- Takes the torque of a servo to a small belt pulley. The servo must not feel the belt's pull.
- Datum: outer face of the servo's horn, z away from the servo.
- Horn: 20.5 mm across, 4 mm high, four M2 threads on a 15 mm circle.
- Two ball bearings with 8 mm bores, inner rings at z = 5.5 to 11.5 and 17.5 to 23.5.
- Pulley: 6 mm bore, z = 24.5 to 46.5, M4 set screw at z = 42.5; belt centred at z = 31.5.
- Peak torque 1.25 N m, belt pull 131 N, both directions.
- The bearings must slide off over the pulley's end for service.
- 10 a year, indoors.

Every diameter has to shrink toward the pulley, so the stub is one turned piece, in free-cutting steel. A cup 3.4 mm deep fits over the horn's rim with 0.04 mm of play and centres the stub. Four M2 screws through a 3 mm web then carry only torque.

The journal is 7.98 mm, a slip fit in both bearings, and a small collar stops 0.3 mm short of the first inner ring. At z = 24.5 the journal steps down to 5.98 mm for the pulley. There the belt pulls 7 mm out: 131 N x 7 mm on a 21 mm³ section is 44 MPa of bending. The torque adds 30 MPa of shear, and together they are well within this steel.

A flat 10 mm long under the set screw keeps the pulley from slipping and its burr from jamming in the bore. The piece is blackened.

CAD program (CadQuery, mm):

```python
"""Neck stub."""

import cadquery as cq

PLATE_T = 4
BRACKET_T = 3


class Servo:
    """A bus servo: x runs from its axis to its tail, and its holes lie in two rows."""

    def __init__(self, width, length, depth, nose, horn, horn_circle, horn_screw, face_rows, face_span):
        self.width = width
        self.length = length
        self.depth = depth
        self.nose = nose
        self.horn = horn
        self.horn_circle = horn_circle
        self.horn_screw = horn_screw
        self.face_rows = face_rows
        self.face_span = face_span


class Belt:
    def __init__(self, pitch, width, centres, cord, back):
        self.pitch = pitch
        self.width = width
        self.centres = centres
        self.cord = cord  # from the tooth tips to the pitch line
        self.back = back


class Ring:
    """A ball bearing; land is the outside of its inner ring."""

    def __init__(self, bore, seat, width, land, flange=0):
        self.bore = bore
        self.seat = seat
        self.width = width
        self.land = land
        self.flange = flange


F698 = Ring(8, 19, 6, 11.5, 1.5)
SMALL = Servo(28.5, 46.5, 34, 11.25, 20.5, 15, 2, (18, 30), 16)
HORN_HEIGHT = 4
HTD5, HTD3 = Belt(5, 15, 73.3, 0.57, 1.7), Belt(3, 9, 59.2, 0.38, 1.2)  # 300-5M-15 and 210-3M-9
HUB_LENGTH = 8
PULLEY_GAP = 24.5
BLOCK_CHANNEL = (32, 7)
CUP_DEPTH, CUP_PLAY, CUP_WALL = 3.4, 0.04, 1.5  # hubs and stubs are piloted on the horn's rim
SLIP = 0.02
FLAT = 0.7
LEAD_IN = 0.5


def pulley_length(belt):
    return HUB_LENGTH + belt.width + 5


def pinion_bore(belt):
    return 8 if belt is HTD5 else 6


def cup_profile(servo):
    """The recess that takes a servo's horn, from its mouth to its floor at z = 0."""
    r = (servo.horn + CUP_PLAY) / 2
    return [(r + 0.3, -CUP_DEPTH), (r, 0.3 - CUP_DEPTH), (r, 0)]


STUB_COLLAR = PLATE_T + BLOCK_CHANNEL[1] - HORN_HEIGHT - F698.flange - 0.3


def stub_profile(servo, belt):
    """From the pulley's end, over the journal for two bearings, to the cup."""
    r, journal, end = (pinion_bore(belt) - SLIP) / 2, (F698.bore - SLIP) / 2, PULLEY_GAP + pulley_length(belt) + 1
    shoulder = [(r, PULLEY_GAP), (journal - 0.3, PULLEY_GAP), (journal, PULLEY_GAP - 0.3)] if r < journal else []
    return [(r - LEAD_IN, end), (r, end - LEAD_IN), *shoulder, (journal, STUB_COLLAR), (journal + 1.2, STUB_COLLAR), (journal + 1.2, BRACKET_T),
            (servo.horn / 2 + CUP_WALL, BRACKET_T), (servo.horn / 2 + CUP_WALL, -CUP_DEPTH)]


servo = SMALL
belt = HTD3

profile = stub_profile(servo, belt)
end = profile[0][1]
part = (
    cq.Workplane("XZ")
    .polyline([(0, end), *profile, *cup_profile(servo), (0, 0)])
    .close()
    .revolve(360, (0, 0, 0), (0, 1, 0))
)
flat = (
    cq.Workplane("XY", origin=(pinion_bore(belt) / 2 - FLAT, 0, end - HUB_LENGTH - 2))
    .box(10 - (pinion_bore(belt) / 2 - FLAT), 10, HUB_LENGTH + 2, centered=(False, True, False))
)
screws = (
    cq.Workplane("XY")
    .polarArray(servo.horn_circle / 2, 45, 360, 4)
    .circle((servo.horn_screw + 0.2) / 2)
    .extrude(BRACKET_T)
)

result = part.cut(flat).cut(screws)
```
